The bumper bar of a small rover hangs between two eyes, each on a sprung plunger. At each end, this piece joins bar and eye. Distances run inward from the eye's outer face.
- Eye: 7.8 mm thick, with a round 4.9 mm hole and a counterbore 6.0 mm wide and 0.8 mm deep in its outer face. The piece must turn in it, and must not pull through inward.
- Bar: its sleeve starts at 16.0 mm and has a cross-shaped hole. This narrows from 5.1 mm at the mouth to 4.9 mm, and from 21.1 mm on it is 4.72 mm over ribs 1.82 mm thick. The piece must be gripped there. The next axle in the sleeve starts at 24.1 mm.
- Nothing limits the room outside the eye.
- The rover pushes with 14 N. If that falls on the sleeve's end, the piece bends by about 150 N mm where it enters the sleeve.
- Pupils push it in and pull it out by hand.
- Two a rover, 20,000 a year.

It has to slide in one hole and grip in another, so it is moulded in acetal, which runs dry against the eye and isn't worn by repeated fitting.

The shank is a cross 4.8 mm over 1.8 mm ribs. It turns in the round 4.9 mm hole and is 0.08 mm larger than the sleeve's. Its tip ends 23.7 mm from the eye's face, so about 7.7 mm lies in the sleeve and 0.4 mm stays free before the next axle. The sleeve's tight part takes the last 2.6 mm, and without the chamfer 2.1 mm is gripped. That is short, but the kit's half bushes hold on their axles by only 2.3 mm. The tip is chamfered for entry.

A 5.8 mm collar, 0.8 mm long, lies in the eye's counterbore. Behind it a 6.8 mm flange stops against the face. Outside stands a 4.8 mm stud, cored to 3 mm by a slide. The cross has a section modulus of about 7.0 mm³, so 150 N mm gives 21 MPa, against about 65 MPa for acetal. As long as the shank doesn't touch the sleeve's wider mouth, it bends most where the grip starts. That is 17.2 mm from the eye's middle instead of 12.1 mm, so 213 N mm and 30 MPa, which it bears too.

The part in CadQuery (millimetres):

```python
"""Stud axle."""

import cadquery as cq

M = 8  # hole pitch
SINK_DEPTH = 0.8
PIN_D = 4.8
PIN_COLLAR = 5.8
AXLE_D = 4.8
AXLE_RIB = 1.8


def turned(profile):
    """A body of revolution from its (radius, height) profile."""
    return cq.Workplane("XZ").polyline(profile).close().revolve(360, (0, 0), (0, 1))


def axle_stock(z0, z1):
    r, lead = AXLE_D / 2, 0.5
    base = cq.Workplane("XY", origin=(0, 0, z0))
    cross = base.rect(2 * AXLE_D, AXLE_RIB).extrude(z1 - z0).union(
        base.rect(AXLE_RIB, 2 * AXLE_D).extrude(z1 - z0)
    )
    return turned(
        [(0, z0), (r - lead, z0), (r, z0 + lead), (r, z1 - lead), (r - lead, z1), (0, z1)]
    ).intersect(cross)


def make_stud_axle():
    """Three hole pitches long, with a collar and a hollow stud at one end. z runs inward from the flange's inner side, which is drawn 0.1 mm outside the eye's face."""
    stud = turned([
        (0, -0.2),
        (1.5, -0.2),
        (1.5, -2.6),
        (PIN_D / 2, -2.6),
        (PIN_D / 2, -1),
        (3.4, -1),
        (3.4, 0),
        (PIN_COLLAR / 2, 0),
        (PIN_COLLAR / 2, SINK_DEPTH),
        (0, SINK_DEPTH),
    ])
    return axle_stock(0.2, 3 * M - 0.2).union(stud)


result = make_stud_axle()
```
